- This pinion takes the drive off a small brushed motor and turns it through a right angle.
- It sits on the motor's plain 2.0 mm steel shaft, which ends 5.5 mm short of the driven gear's axis. It may not stand out past the shaft's end.
- It drives a nylon face gear with 31 teeth, module 0.5, 20 degrees, at 3.875:1. That gear's teeth lie 7.5 to 8.7 mm from its own axis. Their tips are 1.7 mm and their roots 2.9 mm from the motor's axis.
- On the opposite side another wheel passes 2.95 mm from the motor's axis.
- Speed is 16,500 rpm; torque is 2 mN m at stall.
- The gearbox is greased and used indoors.
- 300,000 a year, assembled by hand at a station with an arm press.

A ratio of 3.875 on 31 teeth means 8 teeth. So few would be undercut, so the profile is shifted outward by 0.45 module. Full teeth would then run to a point at 5.45 mm, so the tip circle is cut back to 5.3 mm. That leaves a land of 0.15 mm on each tooth, and clears the passing wheel by 0.3 mm and the face gear's roots by 0.25 mm.

The load is small: 2 mN m on a 2 mm pitch radius is 1 N. Moulded acetal carries it and runs well on nylon.

The hub is the delicate place, with only 0.55 mm between tooth root and bore. The bore is therefore round, with no notch to start a crack, and 1.94 ±0.04 mm. On the 2 mm shaft that is 0.02 to 0.10 mm of press, or about 5 % of stretch at most.

The pinion is 4.5 mm long, flush with the shaft's end. It covers radii of 5.5 to 10 mm on the face gear, so the motor's position along its axis does not matter much.

CAD program (FreeCAD, mm):

```python
"""Motor pinion."""

import math

import FreeCAD as App
import Part
from FreeCAD import Vector


class Teeth:
    def __init__(self, count, module, pressure_angle, shift, tip_d, foot_d):
        self.count = count
        self.module = module
        self.pressure_angle = pressure_angle
        self.shift = shift
        self.tip_d = tip_d
        self.foot_d = foot_d  # at foot_d the flanks run into a full round root


MOTOR_PINION = Teeth(8, 0.5, 20, 0.45, 5.3, 3.55)
BACKLASH = 0.1
LEAD_IN = 0.3
MOTOR_PINION_L = 4.5  # it is pressed flush with the end of the motor's shaft
MOTOR_PINION_BORE = 1.94  # round, so that the thin hub has no notch; a light press on the motor's 2 mm shaft


def polar(radius, angle):
    return Vector(radius * math.cos(angle), radius * math.sin(angle), 0)


def bore(d, low, high, lead_low, lead_high):
    """The room of a round hole along z, with a lead-in at either mouth."""
    r = d / 2
    wall = Part.makeCylinder(r, high - low - lead_low - lead_high, Vector(0, 0, low + lead_low))
    mouth_low = Part.makeCone(r + lead_low, r, lead_low, Vector(0, 0, low))
    mouth_high = Part.makeCone(r, r + lead_high, lead_high, Vector(0, 0, high - lead_high))
    return wall.multiFuse([mouth_low, mouth_high])


def base_radius(teeth):
    return teeth.module * teeth.count / 2 * math.cos(math.radians(teeth.pressure_angle))


def flank_angle(teeth, radius):
    """The pressure angle at this radius. Inside the base circle the flank is radial."""
    return math.acos(min(1, base_radius(teeth) / radius))


def half_tooth_angle(teeth, radius):
    """Half the angle that an involute tooth takes up at this radius."""
    alpha, local = math.radians(teeth.pressure_angle), flank_angle(teeth, radius)
    thickness = teeth.module * (math.pi / 2 + 2 * teeth.shift * math.tan(alpha)) - BACKLASH / 2
    return thickness / (teeth.module * teeth.count) + (math.tan(alpha) - alpha) - (math.tan(local) - local)


def root_radius(teeth):
    """The bottom of the arc that joins two flanks at a tangent."""
    foot_r = teeth.foot_d / 2
    gap = math.pi / teeth.count - half_tooth_angle(teeth, foot_r)
    lean = gap + flank_angle(teeth, foot_r)
    return foot_r * (math.cos(gap) - math.sin(gap) * (1 - math.sin(lean)) / math.cos(lean))


def toothed(teeth):
    """A spur gear's outline. One tooth points along +x."""
    base_r, foot_r, tip_r = base_radius(teeth), teeth.foot_d / 2, teeth.tip_d / 2
    start_r = max(base_r, foot_r)
    radii = [start_r + (tip_r - start_r) * (k / 4) ** 1.5 for k in range(5)]
    flank = [(r, half_tooth_angle(teeth, r)) for r in radii]
    foot, step = flank[0][1], 2 * math.pi / teeth.count
    edges = []
    for at in (k * step for k in range(teeth.count)):
        for side in (-1, 1):
            curve = Part.BSplineCurve()
            curve.interpolate([polar(r, at + side * half) for r, half in flank])
            edges.append(curve.toShape())
            if foot_r < base_r:
                edges.append(Part.LineSegment(polar(foot_r, at + side * foot), polar(base_r, at + side * foot)).toShape())
        edges.append(Part.Arc(polar(tip_r, at - flank[-1][1]), polar(tip_r, at), polar(tip_r, at + flank[-1][1])).toShape())
        edges.append(Part.Arc(polar(foot_r, at + foot), polar(root_radius(teeth), at + step / 2), polar(foot_r, at + step - foot)).toShape())
    return Part.Face(Part.Wire(Part.sortEdges(edges)[0]))


pinion = toothed(MOTOR_PINION).extrude(Vector(0, 0, MOTOR_PINION_L))
pinion = pinion.cut(bore(MOTOR_PINION_BORE, 0, MOTOR_PINION_L, LEAD_IN / 2, LEAD_IN / 2))

result = pinion
Part.show(result)
```
